A crawler's front wheels are driven while they steer. This piece is the outer half of the joint on the steering axis, and also the shaft of the upper gear in the wheel's gear case.

From the steering axis outward, in mm:

- Axle shaft: ends in a 9 mm ball centred on the steering axis, with a 4 mm neck. A 2 × 11.8 needle through the ball carries the drive and must not escape.
- Gear case: back wall from 5.3, with an 8.4 hole.
- 5 × 10 × 4 bearings at 6.3–10.3 and 16.3–20.3.
- Gear between them, with a 5 mm bore and two flats 4 apart.

The wheels steer 49° each way. With a wheel wedged, the axle shaft brings 5.5 N m to the joint. Expect grit and water. Yearly need: 10,000.

Steered to 49°, the joint passes on up to 5.5 / cos 49° = 8.4 N m, depending on where in its turn the shaft stands. Cup and shaft in one piece save a connection that would have to carry this. It is turned from 42CrMo4 bar, milled, drilled, hardened, and ground where the bearings run.

The cup is 13 mm across with a 9.2 mm bore for the ball. Its mouth flares to 11.6 mm and ends 2 mm past the joint's centre, so at 49° it still clears the 4 mm neck and the fillet at its root, by just over 0.1 mm at the closest. The needle sits in 2.05 mm cross holes. A groove over them, 12 mm at its root, takes a wire ring that keeps it in.

At 8.4 N m the needle presses on each side with about 790 N. The wall under the groove is 1.4 mm thick, so the holes see some 280 MPa.

The cup ends at 5.1, just short of the case. A 6.4 mm collar passes the hole and meets the first bearing's inner ring. Beyond it the shaft is 4.98 mm with two flats. Even the 3.96 mm circle inside them would carry the torque at about 690 MPa, hence the hardening, to at least 45 HRC: there the steel yields in shear at some 750 MPa.

The model, in CadQuery:

```python
"""Portal cup."""

import cadquery as cq

SHAFT, FLAT = 5, 2  # the shaft's nominal diameter, and its two flats from the axis
FIT = 0.02  # off a shaft that slides into a bearing or gear
JOURNAL = SHAFT - FIT
BEARING_W = 4
RING_D = 6.4
CASE_BACK = 5.3
GEAR_AT = 10.3
CASE_FACE = 16.3
INNER_BEARING = GEAR_AT - BEARING_W
CUP_D = 13
CUP_BORE = 9.2
CUP_FLARE = 11.6
CUP_RIM = -2
CUP_DRILL = 8
CUP_POINT = 5.4
CUP_FLOOR = 3
PIN_HOLE = 2.05
SNAP_ROOT = 12
SNAP_GROOVE = 0.9
CHAMFER = 0.3

HEX_BOSS = CASE_FACE + BEARING_W
SHAFT_END = HEX_BOSS - 0.1
CUP_MOUTH = [
    (0, CUP_POINT),
    (CUP_DRILL / 2, CUP_FLOOR),
    (CUP_BORE / 2, CUP_FLOOR),
    (CUP_BORE / 2, -1.05),
    (CUP_FLARE / 2, CUP_RIM),
    (CUP_D / 2, CUP_RIM),
]
PORTAL_CUP = CUP_MOUTH + [
    (CUP_D / 2, CASE_BACK - 0.2),
    (RING_D / 2, CASE_BACK - 0.2),
    (RING_D / 2, INNER_BEARING),
    (JOURNAL / 2, INNER_BEARING),
    (JOURNAL / 2, SHAFT_END - CHAMFER),
    (JOURNAL / 2 - CHAMFER, SHAFT_END),
    (0, SHAFT_END),
]


def two_flats(start, end):
    inner = FLAT - FIT
    middle = (inner + SHAFT) / 2
    return (
        cq.Workplane("XY", origin=(0, 0, start))
        .pushPoints([(middle, 0), (-middle, 0)])
        .rect(SHAFT - inner, 10)
        .extrude(end - start)
    )


def pin_seat():
    """A cup's holes for the joint pin, and the groove over them for the snap ring."""
    pin = cq.Workplane("XZ").circle(PIN_HOLE / 2).extrude(CUP_D, both=True)
    groove = (
        cq.Workplane("XY")
        .circle(CUP_D)
        .circle(SNAP_ROOT / 2)
        .extrude(SNAP_GROOVE / 2, both=True)
    )
    return pin, groove


def make_portal_cup():
    pin, groove = pin_seat()
    return (
        cq.Workplane("XZ")
        .polyline(PORTAL_CUP)
        .close()
        .revolve(360, (0, 0), (0, 1))
        .cut(two_flats(GEAR_AT, HEX_BOSS))
        .cut(pin)
        .cut(groove)
    )


result = make_portal_cup()
```
